This piece is the backbone of a prosthetic hand: four finger modules stand in front of it, the palm lies under it, and the thumb hinges beside it.

Datum: its front face is x = 0, forward positive; y runs to the thumb from the middle of the fingers; z is up.
1. Finger modules, 13.8 mm wide, at y = ±7 and ±21. Each has two M2 pilot holes, 3.8 mm either side of its middle, at z = 15.5.
2. A flat three-wire lead leaves each module backward at z = 5.6 to 8.6. It is laid in from below.
3. The palm's land is at z = 2.3, with M2 clearance holes at x = -2, y = -14, 0 and 14. It runs from y = -26.7 to 21.7.
4. The thumb turns about a line from (-25.9, 35.6, 18.7) to (-0.8, 32.0, 10.4), on flanged bushes that stand against the two ends of that line.
5. The thumb's drive pulls with 27 N square to the line, 4.35 mm behind its rear end.
6. A driver must reach all module screws from behind.

Ten are needed a year.

Two jobs meet here: a flat wall for the fingers and a slanted hinge for the thumb. One PLA print does both. It lies with its front face on the bed, so that this face is flat and the hinge barrel rises from it.

The wall is 4 mm thick. Four notches, 7 mm wide and open below, let the leads be laid in; their upper corners have a 2 mm radius. The palm then closes three of them. Its land ends at y = 21.7, so the last notch stays open over 2.8 mm on the thumb's side.

The barrel is 7.6 mm thick, with a 1.7 mm pilot in each end for the bush screws. A web ties it to the wall up to 7.4 mm from its rear end. There the bending stress is 27 × 11.7 / 43 mm³ = 7 MPa. The wall itself, weakened by the notches, is worse off: I estimate up to 29 MPa of the 45 that printed PLA bears, still to be tested.

The web's foot bridges the last notch. Two grooves of 4.2 mm in the web let the last two screws and their driver pass.

The part in CadQuery (millimetres):

```python
"""Rail. The front face, x = 0 in the brief, is at x = -13 here; y and z are the brief's."""

import math
import cadquery as cq

CLEAR = 2.2
PILOT = 1.7  # an M2 screw forms its own thread in this
HEAD_D = 3.5
SERVO_PITCH = 14
CRADLE_REAR = -13
RAIL_T, RAIL_SCREW_Y, RAIL_SCREW_Z = 4, 3.8, 15.5
LEAD_SLOT = (5.6, 8.6)
SERVO_Y = [(k - 1.5) * SERVO_PITCH for k in range(4)]
RAIL_FOOT, RAIL_FEET = 2.3, [(CRADLE_REAR - RAIL_T / 2, k * SERVO_PITCH) for k in (-1, 0, 1)]
RAIL_PROFILE = [(-27, RAIL_FOOT, 0), (27, RAIL_FOOT, 0), (28.6, 7.4, 0), (32, 10, 0), (32, 13.5, 0), (25.5, 17, 3), (-25.5, 18.5, 1.5)]
LEAD_NOTCH, LEAD_NOTCH_R = 7, 2  # open below; the palm shuts all but a part of the last one
WEB_FOOT, WEB_TIP = [(12, 3), (26.6, 3), (30, 10.5), (30, 13.2), (15, 13.2)], 13  # from the thumb's barrel, over the last notch, to the rail's screwed foot
THUMB = cq.Location((-44.2, 36.3, 20.4), (-6, 18, -8))
BARREL_R, BARREL = 3.8, (5.6, 32.3)


def outline(plane, spots):
    """The wire of a string drawn anticlockwise round circles (u, v, r); r = 0 is a corner, as the first must be."""
    spots = [(complex(u, v), r) for u, v, r in spots]
    normals = []
    for (a, ra), (b, rb) in zip(spots, spots[1:] + spots[:1]):
        k = (ra - rb) / abs(b - a)
        normals.append((b - a) / abs(b - a) * complex(k, -math.sqrt(1 - k * k)))
    wire = plane.moveTo(spots[0][0].real, spots[0][0].imag)
    for (c, r), come, go in zip(spots[1:], normals, normals[1:]):
        start, middle, end = (c + r * n for n in (come, (come + go) / abs(come + go), go))
        wire = wire.lineTo(start.real, start.imag)
        if r:
            wire = wire.threePointArc((middle.real, middle.imag), (end.real, end.imag))
    return wire.close()


def rods(d, start, end, pins=((0, 0),)):
    """Cylinders along x on pins (y, z), between two values of x."""
    return cq.Workplane("YZ", origin=(start, 0, 0)).pushPoints(pins).circle(d / 2).extrude(end - start)


def on_thumb(body):
    return cq.Workplane(obj=body.val().moved(THUMB))


RAIL_SCREWS = [(y + s * RAIL_SCREW_Y, RAIL_SCREW_Z) for y in SERVO_Y for s in (-1, 1)]

rail = outline(cq.Workplane("YZ", origin=(CRADLE_REAR - RAIL_T, 0, 0)), RAIL_PROFILE).extrude(RAIL_T)

root = [cq.Vector(CRADLE_REAR - RAIL_T, *p) for p in WEB_FOOT]
middle = sum(root, cq.Vector()) * (1 / len(root))
tip = cq.Vector((THUMB * cq.Location((WEB_TIP, -1.5, -0.5))).toTuple()[0])
web = cq.Solid.makeLoft(
    [
        cq.Wire.makePolygon(root, close=True),
        cq.Wire.makePolygon([tip + (p - middle) * 0.2 for p in root], close=True),
    ]
)

notches = (
    cq.Workplane("YZ", origin=(CRADLE_REAR, 0, 0))
    .pushPoints([(y, 0) for y in SERVO_Y])
    .rect(LEAD_NOTCH, 2 * LEAD_SLOT[1])
    .extrude(-5 * RAIL_T)
    .edges("|X")
    .fillet(LEAD_NOTCH_R)
)

front = cq.Workplane("YZ", origin=(CRADLE_REAR, 0, 0)).rect(200, 200).extrude(50)
feet = cq.Workplane("XY", origin=(0, 0, RAIL_FOOT)).pushPoints(RAIL_FEET).circle(PILOT / 2).extrude(7.5)

result = (
    rail.union(cq.Workplane(obj=web))
    .cut(notches)
    .union(on_thumb(rods(2 * BARREL_R, *BARREL)))
    .cut(on_thumb(rods(2 * BARREL_R + 0.6, BARREL[1], BARREL[1] + 6)))
    .cut(front)
    # the last two screws and their driver pass along the web
    .cut(rods(HEAD_D + 0.7, CRADLE_REAR - RAIL_T, CRADLE_REAR - 5 * RAIL_T, RAIL_SCREWS[-2:]))
    .cut(rods(CLEAR, CRADLE_REAR, CRADLE_REAR - RAIL_T, RAIL_SCREWS))
    .cut(feet)
    .cut(on_thumb(rods(PILOT, BARREL[0], BARREL[0] + 7.5)))
    .cut(on_thumb(rods(PILOT, BARREL[1], BARREL[1] - 7.5)))
)
```
